Please design the bush that keeps a furnace electrode electrically apart from the conductive base plate it passes through. The electrode is at up to 60 V.

Heights are from the cooled chamber floor. The base plate is 30 mm thick here, with a 110 mm hole. The electrode's neck is 70 mm in diameter up to 62 mm, where a 90 mm shoulder begins. The electrode must seat on its copper feedthrough below, so the bush may not touch that shoulder.

A conductive guard tube, 120 mm outside and 110 mm inside, stands on the bush at 60 mm and weighs about 1 kg. It must stay isolated from the electrode too. Rigid graphite felt, 100 mm thick, lies on the base plate; its 122 mm hole surrounds the bush and the foot of the tube.

This is the cold end of the furnace. It sees vacuum, argon at 20 mbar and silicon monoxide. The bush drops in from above and lifts out again. Each furnace has four, so 400 a year.

An insulator that gives off nothing in vacuum and only has to stand light compression suits alumina. It is pressed, fired and then ground, because fired size alone would not hold the fits.

A 109 mm spigot, 30 mm long, centres the bush in the 110 mm hole. Above it a 120 mm flange rests on the base plate, 5 mm wide all round, and carries the guard tube on its top face. The felt lets the tube shift only a millimetre or two sideways, and the electrode's 90 mm shoulder is 10 mm away.

The bore is 71 mm, 0.5 mm clear of the neck on each side. That leaves walls of 19 mm in the spigot and 24.5 mm in the flange, near enough to even for firing. It also puts about 19 mm of ceramic between the electrode's neck and the plate.

The top ends at 60 mm, 2 mm below the electrode's shoulder, so no clamping force reaches the ceramic. The outer end edges have 1 mm chamfers against chipping.

The model, in FreeCAD:

```python
"""Insulator."""

import FreeCAD as App
import Part
from FreeCAD import Vector

PLAY = 1  # on the diameter, in the plate's hole and round the electrode's neck
EDGE = 1  # chamfer of the outer end edges
BASE_FLOOR = 30
PORT_D = 110
PIPE_D = 120
POST_NECK = 70
BUSH_H = 60
diameter = PIPE_D
seat = PORT_D
bore = POST_NECK + PLAY
height = BUSH_H

tube = Part.makeCylinder((seat - PLAY) / 2, BASE_FLOOR)
tube = tube.fuse(
    Part.makeCylinder(diameter / 2, height - BASE_FLOOR, Vector(0, 0, BASE_FLOOR))
).removeSplitter()
ends = [
    e
    for e in tube.Edges
    if abs(e.CenterOfMass.z) < 1e-4 or abs(e.CenterOfMass.z - height) < 1e-4
]
tube = tube.makeChamfer(EDGE, ends)
tube = tube.cut(Part.makeCylinder(bore / 2, height))

result = tube
Part.show(result)
```
